- Left wing, as seen from ahead, of a weather-vane airplane. It carries an engine and also keeps the airplane on its stake.
- Datum: y aft, z up from the top of the wing root, x outward from the fuselage's flat side.
- Fuselage: M3 screws at (y, z) = (−16, −10) and (25, −7).
- Swivel: a 3.9 mm pin at y = −6 with weld seams beside it, from z = −4.5 down. It enters a cup with a 12 mm flange, z = −16.5 to −18, on an 8 mm tube. When the airplane is lifted, the wing must catch under that flange with 10 N; otherwise it runs free.
- Engine: an upright sheet, 1 mm thick with its paint, crosses the leading edge 87 mm out and needs the edge open back to y = −34. A 3.2 mm rivet holds it, 79.5 mm out at y = 2.
- Gust: 2 N up or down, 105 mm out.
- Reach: 200 to 275 mm. Rain and sun; 3,000 a year.

I cut the wing and its root flange from one 0.8 mm galvanised sheet and fold it once, at 0.8 mm radius, then phosphate and powder coat it. The panel droops 7.5° and reaches about 243 mm.

The flange lies on the fuselage and takes both screws in 3.4 mm holes. An 8 mm notch, up to z = −4, clears the pin and its seams. Behind the pin the flange runs on down into a hook that reaches 1.3 mm under the cup's flange. Its upper edge lies 0.7 mm below, so it doesn't rub as the airplane turns. The wing goes on from the side.

A notch 1.4 mm wide in the leading edge admits the engine's sheet, and the rivet hole is 3.5 mm.

The gust bends the panel's 74.5 mm root with 2 × 105 / 7.95 = 26 MPa. The flange around its two screws is weaker and needs a load test.

The part in CadQuery (millimetres):

```python
"""Left wing, as seen from ahead. The result is mirrored: its panel reaches toward -x, so the brief's outward x is -x here."""

from math import radians, tan
import cadquery as cq

SHEET = 0.8
BEND_R = 0.8
SCREW_HOLE = 3.4
RIVET_HOLE = 3.5
WING_Z = 603  # top of the wing root over the stake's tip; heights on the fuselage count from it
SWIVEL_Y = -6  # the stake meets the wing root at mid-chord, just ahead of the centre of mass
WING_DROOP, WING_FRONT, WING_BACK, WING_FLANGE = 7.5, -42.5, 32, 10
WING = [(88, -37, 500), (233, -35, 26), (247.5, -24, 11), (241.5, -9, 8), (92, 10.5, 5), (88.5, 21, 0.8), (76, 11.5, 2), (17, 14, 30)]
KEEL_Z = -15  # under the wing, flanges and belly reach down beside the swivel pin
WING_ROOT = [(WING_BACK, -11, 5), (5, KEEL_Z, 10), (-17, KEEL_Z, 5), (-26, -WING_FLANGE, 5), (WING_FRONT, -WING_FLANGE, 2)]
WING_SCREWS = [(-16, -10), (25, -7)]  # one low enough for key and socket, one behind the trailing edge for a straight driver
NACELLE_AT = 87
SLOT = 1.4
NOTCH_Y = -34
TAB_Y = 2
TAB_HOLE_AT = 7.5
STAKE_L = 585
TUBE_D = 8
FLANGE_D = 12
PIN_TOP = -4.5
NOTCH_W, NOTCH_Z = 8, PIN_TOP + 0.5  # the wing flanges clear the pin and its welds
HOOK_GAP, HOOK_W = 0.7, 4  # to tube and flange; under the flange it is the swivel's end play


def outline(corners):
    """A face with rounded corners."""
    points = [c[:2] for c in corners]
    face = cq.Sketch().polygon(points + points[:1])
    for x, y, radius in corners:
        if radius:
            corner = cq.selectors.NearestToPointSelector((x, y, 0))
            face = face.reset().vertices(corner).fillet(radius)
    return face.reset()


def setback(angle):
    """From the sharp outer corner of a bend to the start of its radius."""
    return (BEND_R + SHEET) * tan(radians(angle / 2))


def pin_slot(width, top, radius):
    left, right = SWIVEL_Y - width / 2, SWIVEL_Y + width / 2
    return outline([(left, KEEL_Z - 1, 0), (right, KEEL_Z - 1, 0), (right, top, radius), (left, top, radius)])


def hook():
    """Reaches under the bush's flange from behind."""
    tip, throat, top = SWIVEL_Y + TUBE_D / 2 + HOOK_GAP, SWIVEL_Y + FLANGE_D / 2 + HOOK_GAP, STAKE_L - WING_Z - HOOK_GAP
    return outline([(throat, -WING_FLANGE, 0), (throat, top, 0.5), (tip, top, 0.5), (tip, top - HOOK_W, 1),
                    (throat + HOOK_W, top - HOOK_W, 3), (throat + 2 * HOOK_W, -WING_FLANGE, 0)])


def flange(lower_edge, angle):
    back, front, top = lower_edge[0][0], lower_edge[-1][0], -setback(angle)
    return outline([(front, top, 0), (back, top, 0), *lower_edge])


def make_right_wing():
    """An upright root flange with the wing panel bent toward +x; the origin is their sharp outer corner."""
    angle = 90 + WING_DROOP
    start = setback(angle)

    root = (
        cq.Workplane("YZ").placeSketch(flange(WING_ROOT, angle)).extrude(SHEET)
        .union(cq.Workplane("YZ").placeSketch(hook()).extrude(SHEET))
        .cut(cq.Workplane("YZ").placeSketch(pin_slot(NOTCH_W, NOTCH_Z, 1.5)).extrude(SHEET))
        .cut(cq.Workplane("YZ").pushPoints(WING_SCREWS).circle(SCREW_HOLE / 2).extrude(SHEET))
    )

    plan = outline([(start, WING_FRONT, 0), *WING, (start, WING_BACK, 0)])
    rivet_hole = cq.Workplane("XY").moveTo(NACELLE_AT - TAB_HOLE_AT, TAB_Y).circle(RIVET_HOLE / 2).extrude(-SHEET)
    notch = (
        cq.Workplane("XY")
        .moveTo(NACELLE_AT, (NOTCH_Y + WING_FRONT) / 2)
        .rect(SLOT, NOTCH_Y - WING_FRONT)
        .extrude(-SHEET)
    )
    panel = (
        cq.Workplane("XY").placeSketch(plan).extrude(-SHEET)
        .cut(rivet_hole)
        .cut(notch)
        .rotate((0, 0, 0), (0, 1, 0), WING_DROOP)
    )

    bend = (
        cq.Workplane("XY", origin=(0, 0, -start))
        .moveTo(SHEET / 2, (WING_FRONT + WING_BACK) / 2)
        .rect(SHEET, WING_BACK - WING_FRONT)
        .revolve(angle, (BEND_R + SHEET, 0, 0), (BEND_R + SHEET, 1, 0))
    )
    return root.union(bend).union(panel)


result = make_right_wing().mirror("YZ")
```
